When the thumb pushes a pipette's ejector key, a rod carries the push down past the motor to the sleeve that strips the tip. Heights count from the sleeve's cap, where the rod's lower end rests; distances are forward from the pipette's axis.

- Lower end: on a ring of the cap, 9.7 mm forward. The handle's neck leaves room out to 11.25 mm.
- Upper end: bonded in the key, in a hole of 2.6 mm bore, 12.6 mm forward, from 91.2 to 97.2 mm up.
- Guide slots 2.9 mm wide: at 8.5 to 10.1 mm (9.7 forward) and 73.2 to 74.8 mm (12.6 forward).
- In between: a barrel of up to 8.35 mm radius; from 50 mm up a flange, slotted from 11 mm forward; from 52.5 mm a motor of 10 mm radius.
- Stroke 7 mm down. Push up to 45 N if a tip sticks.
- Alcohol vapour is possible. 10,000 a year.

Both ends are fixed but not in line, so the rod needs one offset of 2.9 mm. I bend it from 2.5 mm stainless 304 wire, which fits the key's hole with 0.1 mm to spare for adhesive and runs in the guides with 0.4 mm.

The crank begins 26.5 mm up and leans at only 10°, with 10 mm bend radii, so it ends near 43 mm. Even at the bottom of the stroke it stays above the lower guide, and the rod is already fully forward where it passes the motor, with 1.3 mm between them. A straight rod at 9.7 mm would run into the motor.

The offset turns the push into bending: at most 45 N x 2.9 mm = 130.5 N·mm, on a section modulus of 1.53 mm³, or 85 MPa. That is well under the wire's yield. Both ends have 0.3 mm chamfers.

CAD program (CadQuery, mm):

```python
"""Ejector rod.

The origin is the middle of its lower end, 9.7 mm forward of the pipette's axis; -Y is forward.
NICHE_Z, TONGUE_Z, CRANK_Z and CAP_TOP count from the end of the tip, ROD_LOW_Y and ROD_HIGH_Y from the axis.
"""

import math
import cadquery as cq

NICHE_Z = 254.5
SKIRT_LAP = 0.8  # the mouth of the key's hole lies this far below NICHE_Z
ROD_GRIP = 6
ROD_D, ROD_CHAMFER, ROD_LOW_Y, ROD_HIGH_Y = 2.5, 0.3, -9.7, -12.6
CRANK_Z, CRANK_ANGLE, CRANK_R = 189, 10, 10
TONGUE_Z = NICHE_Z - SKIRT_LAP
CAP_TOP = 162.5
CRANK_RISE = (ROD_LOW_Y - ROD_HIGH_Y) / math.tan(math.radians(CRANK_ANGLE))
ROD_L = TONGUE_Z + ROD_GRIP - CAP_TOP

step, crank = ROD_HIGH_Y - ROD_LOW_Y, CRANK_Z - CAP_TOP

# each bend starts and ends this far from its corner
bend = CRANK_R * math.tan(math.radians(CRANK_ANGLE / 2))
bend_y = bend * math.sin(math.radians(CRANK_ANGLE))
bend_z = bend * math.cos(math.radians(CRANK_ANGLE))

path = (
    cq.Workplane("YZ")
    .moveTo(0, 0)
    .lineTo(0, crank - bend)
    .tangentArcPoint((-bend_y, crank + bend_z), relative=False)
    .lineTo(step + bend_y, crank + CRANK_RISE - bend_z)
    .tangentArcPoint((step, crank + CRANK_RISE + bend), relative=False)
    .lineTo(step, ROD_L)
)

rod = (
    cq.Workplane("XY")
    .circle(ROD_D / 2)
    .sweep(path)
    .faces("<Z or >Z")
    .edges()
    .chamfer(ROD_CHAMFER)
)

result = rod
```
